Hoses and cables for an assembly arm run overhead, and this beam holds them up. It sits on top of a steel post, Ø16, to which it is welded; a pin on the post, Ø9.9 and 4 mm high, locates it. Call the post's axis zero. Two wire eyes hang below at 225 and 485 mm; their stems are Ø4, reach 18 mm above the beam's underside, and are welded in. A cable tie goes tightly round the beam at 85 mm. Allow 20 N at the outer eye, from hose weight and drag. Post and beam swivel freely and are pulled round by the hoses, so a light beam helps. Nobody should be cut by its ends. It is painted after welding, and works indoors. Yearly need: 12.

A light load far out wants a thin-walled section. I take square steel tube, 20 x 20 x 2 mm, sawn to 530 mm. It weighs 0.6 kg, and its flat underside suits the post and the eyes better than round tube. S235 welds without care, which aluminium on a steel post would not allow.

20 N at 485 mm is 9.7 N m, and with the tube's own weight about 11 N m at the post. That gives some 15 MPa in the full section, and still under 25 beside the hole. The outer eye sinks about 0.5 mm. The tube runs 12 mm behind the post's axis, enough for the weld, and 33 mm past the outer eye. Left as sawn, both ends would have sharp edges that can cut, so all their edges, inside and out, are broken by 0.5 mm before the beam is painted.

All holes go through the lower wall only: Ø10 for the post's pin, and Ø4.1 for each stem. The stems then stop on the inside of the upper wall, which sets the eyes' height and steadies them for welding, and the top stays closed.

CAD program (build123d, mm):

```python
"""Boom."""

from functools import cache
from build123d import *

BOOM_SIDE, BOOM_WALL, BOOM_L, BOOM_TAIL = 20, 2, 530, 12
HANGER_X = (-85, -225, -485)
HANGER_HOLE = 4.1
END_BREAK = 0.5


def outline(points, plane=Plane.XZ):
    """A closed sketch through (u, v) points; a third number rounds that corner."""
    with BuildSketch(plane) as sketch:
        Polygon(*[p[:2] for p in points], align=None)
        for u, v, radius in (p for p in points if len(p) > 2):
            fillet(sketch.vertices().sort_by_distance((u, v, 0))[0], radius)
    return sketch.sketch


def stepped(*steps):
    """The half section of a solid of revolution, from (diameter, from, to) steps in a row."""
    side = [p for d, z0, z1 in steps for p in ((d / 2, z0), (d / 2, z1))]
    return outline([(0, steps[0][1]), *side, (0, steps[-1][2])])


@cache
def plain(d, depth, above=0.0):
    """A round hole under z = 0, which may start above it."""
    with BuildPart(mode=Mode.PRIVATE) as hole:
        revolve(stepped((d, -depth, above)), Axis.Z)
    return hole.part


def holes(hole, places):
    return [place * hole for place in places]


POST_PIN = (10, 4)

with BuildPart() as boom:
    with BuildSketch(Plane.YZ.offset(BOOM_TAIL)):
        RectangleRounded(BOOM_SIDE, BOOM_SIDE, BOOM_WALL)
        Rectangle(BOOM_SIDE - 2 * BOOM_WALL, BOOM_SIDE - 2 * BOOM_WALL, mode=Mode.SUBTRACT)
    extrude(amount=-BOOM_L)
    ends = boom.edges().group_by(Axis.X)
    chamfer([*ends[0], *ends[-1]], END_BREAK)  # inside and out, so that no sawn edge can cut
    add([plain(POST_PIN[0], BOOM_SIDE), *holes(plain(HANGER_HOLE, BOOM_SIDE), [Pos(x, 0) for x in HANGER_X[1:]])], mode=Mode.SUBTRACT)

result = boom.part
```
